Each of a small gripper's two jaws needs a facing that holds the work by friction alone.

- The jaw's face is flat nylon, 23 wide and 24 high. The facing must stay within it.
- The bare jaw faces travel between 13.4 and 49 apart and stay parallel. Work is 15 to 40 wide, mostly painted cubes.
- Each jaw presses with 5.8 N on the narrowest work, and harder on wider pieces.
- The heaviest work weighs 6.4 N and hangs between the two jaws.

Facings wear and get picked at, so a technician must be able to renew them. Temperatures are 10 to 35 °C. 800 a year.

Friction has to reach 6.4 / (2 × 5.8) = 0.55 on the narrowest work. Bare nylon is too slippery for that. Rubber gives about 0.6 on clean work, which is a thin margin, so dusty facings must be cleaned or renewed.

A flat piece glued to the jaw is enough. It is laser-cut from 2 mm sheet, so it needs no mould.

Two facings of 2 mm change the jaws' travel to between 9.4 and 45. The widest work still enters with 5 to spare, and the jaws can close well past 15, so they squeeze the narrowest.

The outline is 21 × 23.4, nearly the whole face. It stays 1 inside the jaw at the sides and 0.3 at top and bottom, so no edge hangs over to be peeled off. The corners are rounded to 1 for the same reason.

The model, in CadQuery:

```python
"""Finger pad."""

import cadquery as cq

GRIP_DEPTH = 23
JAW = (12, 24)
PAD = 2

result = (
    cq.Workplane("XY")
    .rect(GRIP_DEPTH - 2, JAW[1] - 0.6)
    .extrude(PAD)
    .edges("|Z")
    .fillet(1)
)
```
